Carrier for the three swinging blades of a robotic mower, 30,000 a year. It turns at 3,500 rpm, either way, close over the lawn, and meets stones and twigs.

Zero is the lower face of the hub, heights upward. The hub has a spigot, 11 mm wide and 2 mm deep, and three M4 holes on a 20 mm circle. A clamp washer, 30 mm across and 1.5 mm thick, goes under the disc, and the M4 heads below it are 4 mm high. They must not hang lower than the blades, whose undersides run at -8 mm.

The blades are 0.6 mm thick and 18 mm wide, with a 6.2 mm hole 22 mm from the tip. They must sweep a 180 mm circle, turn freely, and be changed with a screwdriver; their M4 screws have a shoulder 6 mm wide and 1 mm high. Each pulls outward with 24 N. The guard's wall is 190 mm across inside, and its ribs come down to 8 mm.

A sweep of 180 mm puts the pivots at 90 - 22 = 68 mm radius. I end the disc at 77 mm, so the blades reach 13 mm past it and meet the grass first.

The middle must be higher than the rim. With 2.5 mm of disc, 1.5 of washer and 4 of screw head, a flat centre at zero brings the heads down to exactly -8 mm. From there a cone drops 3.5 mm to the rim, and an upturned lip stiffens the edge.

At each pivot a pad stands 1 mm proud below the rim. The blade runs under it with 0.4 mm of play and swings clear of the disc. Plastic threads would wear out with blade changes, so a boss above each pad takes a knurled M4 insert, set with heat. The insert is 5 mm wide. In a hole of the same width its knurls would find no plastic to melt into, and a blade could come off with its screw. So the hole is cored 4.6 mm wide, which gives the knurls 0.2 mm of bite all round.

Moulding gives cone, pads and bosses in one shot. PA6 with 30 % glass takes knocks from stones and is light, so the disc stops quickly.

The part in CadQuery (millimetres):

```python
"""Cutting disc. z is the height above the ground at the highest cut; the hub's lower face, the brief's zero, lies at z = 68."""

import math
import cadquery as cq

THIN = 2.5
HUB_Z_SPAN = (68, 81)
HUB_SPIGOT = (11, 2)
HUB_PCD = 20
DISC_D = 154
DISC_RIM_Z = 62
PIVOT_R = 68
PAD_Z = 61
BLADES = 3


def lean(height, degrees):
    return abs(height) * math.tan(math.radians(degrees))


r, top, rim = DISC_D / 2, HUB_Z_SPAN[0], DISC_RIM_Z
bore = HUB_SPIGOT[0] / 2 + 0.05
disc = (
    cq.Workplane("XZ")
    .polyline([(bore, top - THIN), (24, top - THIN), (56, rim), (r, rim), (r - 0.1, rim + 4), (r - 2.1, rim + 4), (r - 2.2, rim + THIN), (56, rim + THIN), (24, top), (bore, top)])
    .close()
    .revolve(360, (0, 0, 0), (0, 1, 0))
)

pad = (
    cq.Workplane("XY", origin=(PIVOT_R, 0, PAD_Z))
    .placeSketch(cq.Sketch().rect(16 - 0.6, 26 - 0.6).vertices().fillet(4 - 0.3))
    .extrude(rim + 0.5 - PAD_Z, taper=-5)
)
peg_height = PAD_Z + 11.5 - (rim + 1)
peg = (
    cq.Workplane("XY", origin=(PIVOT_R, 0, rim + 1))
    .circle(9.6 / 2 + lean(peg_height, 1))
    .extrude(peg_height, taper=1)
)
# for a heat-set insert M4 x 8 of 5 mm: 0.4 narrower, so that the knurls bite, with room for the melt
pocket = (
    cq.Workplane("XZ")
    .polyline([(0, PAD_Z - 1), (2.3, PAD_Z - 1), (2.3, PAD_Z + 8), (2.25, PAD_Z + 9.5), (0, PAD_Z + 9.5)])
    .close()
    .revolve(360, (0, 0, 0), (0, 1, 0))
    .translate((PIVOT_R, 0, 0))
)
for k in range(BLADES):
    turn = ((0, 0, 0), (0, 0, 1), k * 360 / BLADES)
    disc = disc.union(pad.rotate(*turn)).union(peg.rotate(*turn)).cut(pocket.rotate(*turn))

result = (
    disc.copyWorkplane(cq.Workplane("XY", origin=(0, 0, top)))
    .polarArray(HUB_PCD / 2, 30, 360, 3)
    .hole(4.5)
)
```
